- Folding arm of a toy quadcopter, carrying one motor; 400,000 a year. Datum: pivot axis at x 0, rotor axis at x 14.7, z from the ground, mm.
- Turns on a 3.05 post between faces at z 15.2 and 19.3, inside a shoulder of 4.2 radius. Folds clockwise from above, 94° or 120° depending on the corner.
- Open stop: a wall 80° anticlockwise from the arm. A sprung bump of 0.45 radius, at 154° when open, must click at each end and press the arm open.
- Motor 6 × 15, put in from below, top at z 22.5. Two 0.5 leads leave its bottom and must reach the pivot unseen from above and from the sides.
- A foot closes the bottom: plug 6.4 across, stepped in to 5.7 below z 5.7. Its upright strip, 3.3 wide, covers the lead duct's open side from z 5 to 15.1.
- A removable guard ring, 8.3 bore, z 21.3 to 23.5, has a 0.75 inner tongue at z 22.35. The ring is open toward the arm and slides on from the far side; its tongue has a 1.35 gap opposite the opening, and ends in barbs 5.6 apart. It must not tip or turn.
- Sideways bumps of about 8 N at the motor.

Bumps and hidden wires shape this arm more than thrust does. It is ABS, injection moulded with two slides over the pod, whose windows and groove lie across the draw.

The beam is 4.7 mm wide and 3.95 deep. The leads run in a channel open below, under a 1.2 mm roof. It stops short of the hub, where the beam stays solid above the leads.

A heel on the hub butts end on against the wall. It is 1° longer than its window, to take up draft and play. The open notch lies 5° past the stop, so the bump keeps pushing the arm home.

The pod is 8.4 mm across. Four ribs grip only the motor's top 4.5 mm, where the pod is a closed ring. Below that they run on without a gap, 0.03 off the can: a gap would leave ledges 0.1 deep, which would catch the mould's core on its way out. The bore is 6.1 at its top, so that it just takes the 6 mm can even when moulded 0.1 small. A 5.94 bore would bite the can as well, by up to 0.03 a side over 2.9 mm; moulded 0.1 small, its ring would have to stretch 2.7%, past ABS's yield at about 2%. The 6.1 bore leaves a 0.55 wall behind the guard's groove. Near the bottom, slots and the lead duct divide it into four fingers, whose lips snap 0.3 mm under the foot's plug.

Near the top, a groove takes the guard's tongue. A key across it stops the ring from turning.

The part in FreeCAD (millimetres):

```python
"""Arm A."""

import FreeCAD as App
import Part
from FreeCAD import Vector
from math import cos, radians, sin, tan

WALL = 1  # all ABS mouldings
DRAFT = 0.6
PLAY = 0.15  # more than the 0.1 that mouldings vary by
ARM_ANGLE, ARM_LENGTH = 26, 14.7
FOLDS = {-1: 94, 1: 120}  # front and rear: the front arm stops further out, so that the blades of one side nest along the body
WAIST_Z = 15.2
FRAME_Z = 19.3
SHOULDER_R = 4.2
SHOULDER_HOLLOW_R = 3.15
EYE_D = 3.2
NOTCH_FLOOR, DETENT_LEAD = 0.4, 5  # the open notch lies this many degrees past the stop: the bump stays on its flank, and presses the arm home
ARM_BOTTOM, ARM_TOP = WAIST_Z + PLAY / 2, FRAME_Z - PLAY / 2
BEAM_W, HUB_R, EDGE_R = 4.7, 3, 0.3
HEEL, HEEL_SCOOP = 80, 22  # the open stop: a heel butts end on against the shoulder's wall, and its inner bevel scoops the leads in
HEEL_TAKE_UP = 1  # degrees by which it is longer than its window, for draft and the eye's play
CHANNEL_TOP = ARM_TOP - 1.2  # the leads lie under the beam
PINCH_X, PINCH_GAP = 6.5, 0.45  # two ribs grip the leads there
HUB_CORE_R, HUB_FLANGE_Z, HUB_RELIEF = 2.5, 16.5, 215  # the leads wrap round the core under the flange
POD_R, POD_BOTTOM, POD_TOP = 4.2, 4.7, 23.5
SEAT_D, NOSE_HOLE_D = 6.1, 2.6  # for the can of a 0615 coreless motor: the seat takes it even when moulded 0.1 small, and only the ribs bite
CRUSH, CAN_GAP = 0.1, 0.03  # pointed ribs stand this far into the can where the pod is a closed ring, and this far off it where it is slit
LIP_R, LIP_Z = 2.9, 5.25  # a lip inside each of the pod's four fingers snaps under the foot cap's plug
DUCT_W, DUCT_R, RIB_W, RIB_R = 1.2, 4.4, 3.3, 5.4
SLOT_W, SLOT_TOP = 1.7, 12.4
POD_WINDOW, POD_WINDOW_Z = 1.5, 20.4
LID_VENT_R, LID_VENT_W = 2.6, 1.7
LUG_R, LUG_W, LUG_BOTTOM, LUG_TOP = 5.25, 3.4, 15.9, 19.3
LUG_SLOT, LUG_BAR, LUG_LIP = 1.5, 1.4, (0.6, 0.4)  # the slot's width, the height of the bar over it, and its lip's thickness and height
NECK_R, NECK_Z, NECK_H = 3.6, 22.35, 0.9  # groove for the guard's tongue
CATCH_X, CATCH_ANGLE, KEY_W = -1.8, 50, 1.2  # the groove's two catches, and the key across its middle
ABUTMENT_X, ABUTMENT_W = -3.45, 6.8  # the ring's ends butt against it
CLIP_R = 5.2
CLIP_BOTTOM = 21.3
MOTOR_D = 6
MOTOR_L = 15
MOTOR_Z = POD_TOP - WALL


def polar(radius, angle):
    return radius * cos(radians(angle)), radius * sin(radians(angle))


def outline(points, z, inset=0):
    """A closed polygon at height z, with its sides moved in by the inset; the points run anticlockwise."""
    corners = []
    for before, at, after in zip(points[-1:] + points[:-1], points, points[1:] + points[:1]):
        a = Vector(at[0] - before[0], at[1] - before[1], 0).normalize()
        b = Vector(after[0] - at[0], after[1] - at[1], 0).normalize()
        shift = inset / (1 + a.dot(b))
        corners.append(Vector(at[0] - (a.y + b.y) * shift, at[1] + (a.x + b.x) * shift, z))
    return Part.makePolygon(corners + corners[:1])


def rect(x0, x1, y0, y1):
    return [(x0, y0), (x1, y0), (x1, y1), (x0, y1)]


def sector(start, end):
    """A wedge that reaches out past the hub."""
    return [(0, 0), polar(8, start), polar(8, (start + end) / 2), polar(8, end)]


def place(shape, at, angle=0):
    placement = App.Placement(Vector(at[0], at[1], 0), App.Rotation(Vector(0, 0, 1), angle))
    return shape.transformed(placement.toMatrix())


def prism(points, start, end, taper=DRAFT):
    """Extrudes a polygon from start to end; the draft narrows it toward end, or widens it if negative."""
    if not taper:
        return Part.Face(outline(points, start)).extrude(Vector(0, 0, end - start))
    inset = abs(end - start) * tan(radians(taper))
    return Part.makeLoft([outline(points, start), outline(points, end, inset)], True, True)


def round_prism(radius, start, end, taper=DRAFT, at=(0, 0)):
    """The same for a disc."""
    height = abs(end - start)
    way = Vector(0, 0, 1 if end > start else -1)
    return Part.makeCone(radius, radius - height * tan(radians(taper)), height, Vector(at[0], at[1], start), way)


def pod_windows():
    corner = Vector(ARM_LENGTH - POD_WINDOW / 2, -POD_R - 1, POD_WINDOW_Z - POD_WINDOW / 2)
    return Part.makeBox(POD_WINDOW, 2 * (POD_R + 1), POD_WINDOW, corner)


def neck_plan(z):
    """The floor of the pod's groove: round in front, then two flats that end in the catches for the guard's barbs."""
    foot = NECK_R - (CATCH_X - ABUTMENT_X) / tan(radians(CATCH_ANGLE))
    front = Part.Arc(Vector(0, -NECK_R, z), Vector(NECK_R, 0, z), Vector(0, NECK_R, z)).toShape()
    points = [(0, NECK_R), (CATCH_X, NECK_R), (ABUTMENT_X, foot), (ABUTMENT_X, -foot), (CATCH_X, -NECK_R), (0, -NECK_R)]
    back = Part.makePolygon([Vector(x, y, z) for x, y in points])
    return Part.Face(Part.Wire([front] + back.Edges))


def lid_vents():
    """Notches in the lid's rim, over the pod's windows."""
    x0, x1 = ARM_LENGTH - LID_VENT_W / 2, ARM_LENGTH + LID_VENT_W / 2
    return [
        prism(rect(x0, x1, LID_VENT_R, POD_R + 0.2), MOTOR_Z, POD_TOP, -DRAFT),
        prism(rect(x0, x1, -POD_R - 0.2, -LID_VENT_R), MOTOR_Z, POD_TOP, -DRAFT),
    ]


def lug_room():
    """The slot under the lug's bar."""
    height = LUG_TOP - LUG_BAR - ARM_BOTTOM
    slot = Part.makeBox(LUG_R + 0.5, LUG_SLOT, height, Vector(ARM_LENGTH, -LUG_SLOT / 2, ARM_BOTTOM))
    return slot.cut(Part.makeCylinder(POD_R + 0.02, height, Vector(ARM_LENGTH, 0, ARM_BOTTOM)))


def crush_rib(crest, depth):
    return [(crest, 0), (crest + depth, -depth), (crest + depth, depth)]


def arm_room():
    """The motor's seat, the slots, and the leads' way through duct and channel to the hub."""
    pod = (ARM_LENGTH, 0)
    room = round_prism(SEAT_D / 2, MOTOR_Z, POD_BOTTOM, -DRAFT, pod)
    ribs = []
    for angle in range(45, 360, 90):  # the ribs grip the can's top, and only guide the rest, so that the fingers stay shut
        ribs.append(place(prism(crush_rib(MOTOR_D / 2 - CRUSH, 0.5), CHANNEL_TOP, MOTOR_Z, 0), pod, angle))
        ribs.append(place(prism(crush_rib(MOTOR_D / 2 + CAN_GAP, 0.5), MOTOR_Z - MOTOR_L + 0.5, CHANNEL_TOP, 0), pod, angle))  # right up to the grip: a gap would catch the mould's core
    room = room.cut(ribs)
    lip = [(LIP_R, POD_BOTTOM), (POD_R, POD_BOTTOM), (POD_R, LIP_Z + POD_R - LIP_R), (LIP_R, LIP_Z), (LIP_R, POD_BOTTOM)]
    lip = Part.Face(Part.makePolygon([Vector(x, 0, z) for x, z in lip])).revolve(Vector(0, 0, 0), Vector(0, 0, 1), 360)
    room = room.cut(place(lip, pod))
    parts = [
        Part.makeCone(LIP_R + 0.4, LIP_R, 0.4, Vector(ARM_LENGTH, 0, POD_BOTTOM)),
        prism(rect(ARM_LENGTH - DUCT_R - 0.5, ARM_LENGTH, -DUCT_W / 2 - 0.1, DUCT_W / 2 + 0.1), POD_BOTTOM, CHANNEL_TOP),
        prism(rect(ARM_LENGTH - DUCT_R + 0.1, ARM_LENGTH, -DUCT_W / 2 + 0.06, DUCT_W / 2 - 0.06), CHANNEL_TOP, MOTOR_Z),
    ]
    for angle in (-90, 0, 90):
        parts.append(place(prism(rect(1, POD_R + 1, -SLOT_W / 2, SLOT_W / 2), SLOT_TOP, POD_BOTTOM, -DRAFT), pod, angle))
    # The channel stops short of the hub, so that the beam's root stays solid above the leads
    half = BEAM_W / 2 - WALL - 0.05
    channel = prism(rect(0, ARM_LENGTH - DUCT_R, -half, half), ARM_BOTTOM, CHANNEL_TOP)
    pinch = [place(prism(crush_rib(PINCH_GAP / 2, half), ARM_BOTTOM, CHANNEL_TOP, -DRAFT), (PINCH_X, 0), angle) for angle in (90, -90)]
    parts.append(channel.cut([round_prism(SHOULDER_HOLLOW_R + 0.05, ARM_BOTTOM, CHANNEL_TOP, -DRAFT)] + pinch))
    scoop = [polar(HUB_R, HEEL - HEEL_SCOOP), polar(SHOULDER_R - 0.4, HEEL - 1), polar(SHOULDER_R + 0.5, HEEL - 1), polar(HUB_R, HEEL + HEEL_SCOOP)]
    hollow = round_prism(SHOULDER_HOLLOW_R, ARM_BOTTOM, HUB_FLANGE_Z)
    hollow = hollow.cut(prism(sector(HUB_RELIEF, 360), ARM_BOTTOM, HUB_FLANGE_Z, -DRAFT))
    relief = channel.common(round_prism(SHOULDER_R, ARM_BOTTOM, HUB_FLANGE_Z))
    relief = relief.fuse([hollow, prism(scoop, ARM_BOTTOM, HUB_FLANGE_Z)])
    parts.append(relief.cut(round_prism(HUB_CORE_R, ARM_BOTTOM, HUB_FLANGE_Z, -DRAFT)))
    return room.fuse(parts).removeSplitter()


def rib_outline(z):
    """The pod's rib at height z, with its two outer corners rounded."""
    inset = (z - ARM_BOTTOM) * tan(radians(DRAFT))
    x0, y1, r = ARM_LENGTH - RIB_R + inset, RIB_W / 2 - inset, EDGE_R - inset
    cx, cy = x0 + r, y1 - r
    mx, my = cx - r * cos(radians(45)), cy + r * sin(radians(45))
    return Part.Wire([
        Part.LineSegment(Vector(ARM_LENGTH, y1, z), Vector(cx, y1, z)).toShape(),
        Part.Arc(Vector(cx, y1, z), Vector(mx, my, z), Vector(x0, cy, z)).toShape(),
        Part.LineSegment(Vector(x0, cy, z), Vector(x0, -cy, z)).toShape(),
        Part.Arc(Vector(x0, -cy, z), Vector(mx, -my, z), Vector(cx, -y1, z)).toShape(),
        Part.LineSegment(Vector(cx, -y1, z), Vector(ARM_LENGTH, -y1, z)).toShape(),
        Part.LineSegment(Vector(ARM_LENGTH, -y1, z), Vector(ARM_LENGTH, y1, z)).toShape(),
    ])


def make_arm_a():
    """Rear left and front right: folds clockwise."""
    pod = (ARM_LENGTH, 0)
    beam = prism(rect(0, ARM_LENGTH, -BEAM_W / 2, BEAM_W / 2), ARM_BOTTOM, ARM_TOP)
    beam = beam.makeFillet(EDGE_R, [e for e in beam.Edges if e.CenterOfMass.z > ARM_TOP - 0.01 and e.Length > BEAM_W])
    heel = round_prism(SHOULDER_R - 0.05, ARM_BOTTOM, ARM_TOP).common(prism(sector(0, HEEL + HEEL_TAKE_UP), ARM_BOTTOM, ARM_TOP))
    top = round_prism(POD_R, ARM_BOTTOM, POD_TOP, DRAFT, pod)
    top = top.makeFillet(EDGE_R / 2, [e for e in top.Edges if e.CenterOfMass.z > POD_TOP - 0.01])
    arm = beam.fuse([
        round_prism(HUB_R, ARM_BOTTOM, ARM_TOP),
        heel,
        top,
        Part.makeLoft([rib_outline(ARM_BOTTOM), rib_outline(POD_TOP)], True, True),
        round_prism(POD_R, ARM_BOTTOM, POD_BOTTOM, DRAFT, pod),
        prism(rect(ARM_LENGTH - DUCT_R, ARM_LENGTH, -RIB_W / 2 - 0.1, RIB_W / 2 + 0.1), ARM_BOTTOM, POD_BOTTOM),
    ]).removeSplitter()
    # The guard's seat: a groove with its key and catches, and the abutment for the ring's ends
    z = NECK_Z - NECK_H / 2
    groove = Part.makeBox(CLIP_R - ABUTMENT_X, 2 * CLIP_R, NECK_H, Vector(ABUTMENT_X, -CLIP_R, z))
    groove = groove.cut(neck_plan(z).extrude(Vector(0, 0, NECK_H)))
    groove = groove.cut(Part.makeBox(CLIP_R, KEY_W, NECK_H, Vector(0, -KEY_W / 2, z)))
    arm = arm.cut(place(groove, pod))
    wing = [(ABUTMENT_X, ABUTMENT_W / 2), (ABUTMENT_X - 0.4, ABUTMENT_W / 2), (ABUTMENT_X - WALL, RIB_W / 2 - 0.2)]
    abutment = prism(wing + [(x, -y) for x, y in reversed(wing)], CLIP_BOTTOM, POD_TOP, 0)
    root, lip, ledge = POD_R - 0.7, LUG_R - LUG_LIP[0], LUG_TOP - LUG_LIP[1]
    lug = [(root, LUG_BOTTOM - 0.4), (LUG_R, LUG_BOTTOM + 0.5), (LUG_R, LUG_TOP - EDGE_R), (LUG_R - EDGE_R, LUG_TOP), (lip, LUG_TOP), (lip, ledge), (root, ledge)]
    lug = Part.Face(Part.makePolygon([Vector(x, -LUG_W / 2, z) for x, z in lug + lug[:1]])).extrude(Vector(0, LUG_W, 0))
    arm = arm.fuse([place(abutment, pod), place(lug, pod)]).removeSplitter()
    arm = arm.cut([lug_room()] + lid_vents())
    arm = arm.cut(arm_room())
    arm = arm.cut(Part.makeCylinder(EYE_D / 2, ARM_TOP - ARM_BOTTOM, Vector(0, 0, ARM_BOTTOM)))
    arm = arm.cut(Part.makeCone(EYE_D / 2, EYE_D / 2 + 0.3, 0.3, Vector(0, 0, ARM_TOP - 0.3)))
    floor, half = HUB_CORE_R + 0.02, NOTCH_FLOOR / 2
    notch = prism([(floor, half), (floor, -half), (floor + 1, -half - 1), (floor + 1, half + 1)], ARM_BOTTOM, ARM_TOP, 0)
    for angle in (-DETENT_LEAD, *FOLDS.values()):  # detent notches; the folded ones let the leaf rest
        arm = arm.cut(place(notch, (0, 0), 180 - ARM_ANGLE + angle))
    arm = arm.cut(round_prism(NOSE_HOLE_D / 2, MOTOR_Z, POD_TOP, -DRAFT, pod))
    arm = arm.cut(pod_windows())
    return arm.removeSplitter()


result = make_arm_a()
Part.show(result)
```
